Each wheel of a pipe crawler turns on a short axle that passes from the dry body into sewage and grit. Distances are from the body's centre plane, outward.

- Sprocket: 12 mm bore, 4.5 to 20, keyway 4 wide, held inward by a circlip.
- Bevel wheel or plain spacer: 20 to 37; the bevel wheel has a 12 mm bore and a 4 mm keyway, the spacer a 12.2 mm bore.
- Bearings: 15 x 28 x 7 at 39 to 46, and 17 x 30 x 7 at 49.5 to 56.5, the second fitted from the outer end.
- Two-lip shaft seal for 17 mm: 58 to 65.
- Flinger: 12.2 mm bore, 67 to 68.
- Hub: aluminium, 12 mm bore, 68 to 78.5, two opposite 4 mm keyways, clamped from the end by an M5 x 16 bolt through a washer 20 mm across and 2.5 thick.
- Torque up to 8 N m; 125 N on the tyre at 68.5.
- The opposite wheel's axle lies on the same line, mirrored, with its inner end 1.5 from the centre plane.
- One design for all four wheels, 240 a year.

Everything sits on one line, so this is a turned shaft, in stainless 316 because its outer end is wet. The diameters fall both ways from a 19 mm collar between the bearings, so each bearing goes on from its own end and stops there.

The outer bearing has to pass the seal's track. I grind the track to 16.92 and chrome it 20 µm, which leaves it 0.04 under 17. A 25° cone down to 14.9 leads the lips on, and the wheel's key slots begin beyond the seal.

The hub is soft, so two keys share the torque. At 8 N m they see 1,330 N at the shaft's surface, on about 30 mm² of hub: 44 MPa. Their slots run out at the shaft's end, so that 10 mm keys can use nearly the hub's whole 10.5 mm. The shaft stops 0.5 mm short of the hub's face, so the bolt clamps the hub.

Both inner key slots are always cut, so one axle serves front and rear.

The model, in CadQuery:

```python
"""Axle. z runs outward from the body's centre plane; names that end in _X are places along it."""

import math
import cadquery as cq

PITCH = {1.6: 0.35, 2: 0.4, 2.5: 0.45, 3: 0.5, 4: 0.7, 5: 0.8, 6: 1}
LEAD = 0.5  # chamfer of the shaft's ends
TIGHT = 0.01  # over size on the bearing seats, which are ground to k5
TRACK_UNDER = 0.08
NOSE_ANGLE = 25
AXLE_BEARINGS_X = (39, 49.5)
AXLE_CLIP_X = 56.5
SPROCKET_X = 4.5
SHOULDER_X = 37
FLINGER_X = 67
HUB_FACE_X = 78.5
KEYS_X = (13, 29.5, 73.2)
KEY_L = 10
KEY_FLOOR = 3.5


def tap(z, d, depth):
    """A blind thread, with its tap drill two pitches deeper."""
    pitch = PITCH[d]
    face = cq.Workplane("XY", origin=(0, 0, z))
    thread = face.circle(d / 2).extrude(-depth)
    drill = face.circle((d - pitch) / 2).extrude(-(depth + 2 * pitch))
    return thread.union(drill)


def corners(section):
    """A turned section's (diameter, z[, chamfer]) corners as (radius, z) points."""
    points, out = [cq.Vector(c[0] / 2, c[1], 0) for c in section], []
    for k, (corner, p) in enumerate(zip(section, points)):
        ends = [p + (q - p).normalized() * corner[2] for q in (points[k - 1], points[(k + 1) % len(points)])] if len(corner) > 2 else [p]
        out += [(e.x, e.y) for e in ends]
    return out


def nose_length(track_d, nose_d):
    """Of the cone that leads a seal on to its track."""
    return round((track_d - nose_d) / 2 / math.tan(math.radians(NOSE_ANGLE)), 1)


AXLE_END_X, AXLE_SEATS_D, AXLE_TRACK_D, AXLE_NOSE_D, WHEEL_BOLT_DEPTH = HUB_FACE_X - 0.5, (15 + TIGHT, 17 + TIGHT), 17 - TRACK_UNDER, 14.9, 14.3
AXLE_TRACK = [(AXLE_TRACK_D, AXLE_CLIP_X), (AXLE_TRACK_D, FLINGER_X - nose_length(AXLE_TRACK_D, AXLE_NOSE_D)), (AXLE_NOSE_D, FLINGER_X)]  # the 6903 slides over it
AXLE_SECTION = [(0, 1.5), (11.98, 1.5, LEAD), (11.98, SPROCKET_X - 1.1), (11.5, SPROCKET_X - 1.1), (11.5, SPROCKET_X), (11.98, SPROCKET_X),
                (11.98, SHOULDER_X), (AXLE_SEATS_D[0], SHOULDER_X, 0.3), (AXLE_SEATS_D[0], AXLE_BEARINGS_X[0] + 7), (19, AXLE_BEARINGS_X[0] + 7), (19, AXLE_BEARINGS_X[1]),
                (AXLE_SEATS_D[1], AXLE_BEARINGS_X[1]), (AXLE_SEATS_D[1], AXLE_CLIP_X - 0.2), *AXLE_TRACK, (11.98, FLINGER_X), (11.98, AXLE_END_X, LEAD), (0, AXLE_END_X)]

axle = cq.Workplane("XZ").polyline(corners(AXLE_SECTION)).close().revolve(360, (0, 0, 0), (0, 1, 0))

keyways = (
    cq.Workplane("YZ", origin=(KEY_FLOOR, 0, 0))
    .pushPoints([(0, x) for x in KEYS_X[:2]])
    .slot2D(KEY_L, 4, 90)
    .extrude(4)
)
axle = axle.cut(keyways)

for floor in (KEY_FLOOR, -KEY_FLOOR - 5):  # two square-ended keys drive the wheel; their slots run out
    slot = cq.Workplane("YZ", origin=(floor, 0, 0)).center(0, KEYS_X[2] + 1).slot2D(KEY_L + 2 + 4, 4, 90).extrude(5)
    axle = axle.cut(slot)

axle = axle.cut(tap(AXLE_END_X, 5, WHEEL_BOLT_DEPTH))

result = axle
```
